A linear motor's coils run in a U-shaped magnet track, and this part closes the track's open side and returns the magnets' flux. It bears on the outer face of the track's foot, 455.6 mm long and 22 mm high, which has 16 M3 threads at a pitch of 28.5 mm, 6 mm above its lower edge, and eight holes at 57 mm, 12 mm up, for M5 screws into the machine's beam. Eight bonded magnet pairs, each 54.5 x 70 x 8 mm, must stand at a pitch of 57 mm, 30 mm up, with their free faces 7.5 mm inside the foot's face, where a field of about 0.8 T pulls them inward with 7.4 kN; coil heads pass 103 mm up, a closing jig has 3 mm pins at ±223 mm, 12 mm up, tracks follow each other every 456 mm, and 100 parts are needed a year.

The wall has to carry flux, keep 16 magnets in pitch and stand their pull. Mild steel does the first cheaply. It is milled and ground, then nickel plated against rust.

The plate is 7 mm thick, and 6.5 mm behind the magnets. Half a magnet's flux gives 13 x 0.8 / 6.5 = 1.6 T there, which mild steel still carries. The pull acts 39.5 mm above the seats' lower edge and bends the plate with 7,400 x 39.5 / (455.6 x 6.5² / 6) = 91 N/mm².

Eight seats, 0.5 mm deep and 54.7 mm wide, leave each pair 0.1 mm of play a side, and the 2.3 mm ribs between them set the pitch. The seats are open at the top. Their rounded lower corners lie below the magnets, so square magnets fit. The M3 holes are countersunk and the M5 heads sunk by 5 mm. Two 3 mm holes take the jig's pins, because no hand can guide the plate against that pull. But plain pins only guide it sideways: on them alone, the plate would snap shut with up to 7.4 kN and crush fingers. So four M6 threads go through it, 21 mm up and at a pitch of 114 mm, by which the jig is screwed on and lets it down level, with screws that end within the plate. Levered about the plate's lower edge, each takes 7.4 x 65 / 21 / 4 = 5.7 kN, and an M6 screw of class 8.8 bears 11.6 kN. The jig's designer is asked for four 6.6 mm holes to match.

The model, in CadQuery:

```python
"""X yoke plate. y = 0 is its outer face, and it bears on the foot at y = -7; z = 0 is the foot's lower edge."""

import cadquery as cq


def row(count, pitch, middle=0):
    return [middle + (k - (count - 1) / 2) * pitch for k in range(count)]


CLEAR = {3: 3.4, 4: 4.5, 5: 5.5, 6: 6.6, 8: 9, 10: 11, 12: 13.5, 16: 17.5}
COUNTERSINK = {3: 6.72, 4: 8.96}  # for ISO 10642
COUNTERBORE = {3: 6, 4: 8, 5: 10, 6: 11, 8: 15, 10: 18}
SUNK = {3: 3.2, 4: 4.5, 5: 5}  # depth of a counterbore
X_MOTOR = dict(pole=28.5, poles=16, height=100, plate=7, magnet=(26, 8, 70), strip=2, ties=row(16, 28.5), tie=3)
TIE_Z = 6
TRACK_GAP = 0.4
MAGNET_SEAT = 0.5
MAGNET_PLAY = 0.1
MAGNET_SEAT_R = 4.5
X_TRACK_SCREWS, X_TRACK_SCREW_Z = row(8, 2 * X_MOTOR["pole"]), 12
X_JIG_HOLES, JIG_PIN_D = [(X_TRACK_SCREW_Z, x) for x in (-223, 223)], 3  # for the pins of the closing jig
X_JIG_THREADS, JIG_M = [(21, x) for x in row(4, 4 * X_MOTOR["pole"])], 6  # the jig is screwed to the plate, and lets it down level against the magnets' pull


def yoke_length(motor):
    return motor["pole"] * motor["poles"] - TRACK_GAP


def magnet_middles(motor):
    return row(motor["poles"] // motor["strip"], motor["pole"] * motor["strip"])


def magnet_seats(motor):
    """Open to the top. Ribs set the pitch of pairs."""
    (w, _, h), top, r = motor["magnet"], motor["height"], MAGNET_SEAT_R
    return (
        cq.Workplane("XZ", origin=(0, -motor["plate"], 0))
        .pushPoints([(x, top - h / 2) for x in magnet_middles(motor)])
        .rect(motor["pole"] + w + 2 * MAGNET_PLAY, h + 2 * r)
        .extrude(-MAGNET_SEAT)
        .edges("|Y")
        .fillet(r)
    )


def yoke_plate_body(motor):
    t, m = motor["plate"], motor["tie"]
    return (
        cq.Workplane("XY", origin=(0, -t, 0))
        .box(yoke_length(motor), t, motor["height"], centered=(True, False, False))
        .cut(magnet_seats(motor))
        .copyWorkplane(cq.Workplane("ZX"))
        .pushPoints([(TIE_Z, x) for x in motor["ties"]])
        .cskHole(CLEAR[m], COUNTERSINK[m], 90)
    )


result = (
    yoke_plate_body(X_MOTOR)
    # Clearance holes, counterbored
    .copyWorkplane(cq.Workplane("ZX"))
    .pushPoints([(X_TRACK_SCREW_Z, x) for x in X_TRACK_SCREWS])
    .cboreHole(CLEAR[5], COUNTERBORE[5], SUNK[5])
    .copyWorkplane(cq.Workplane("ZX"))
    .pushPoints(X_JIG_HOLES)
    .hole(JIG_PIN_D)
    # Threads, drawn at their outside diameter
    .copyWorkplane(cq.Workplane("ZX"))
    .pushPoints(X_JIG_THREADS)
    .hole(JIG_M)
)
```
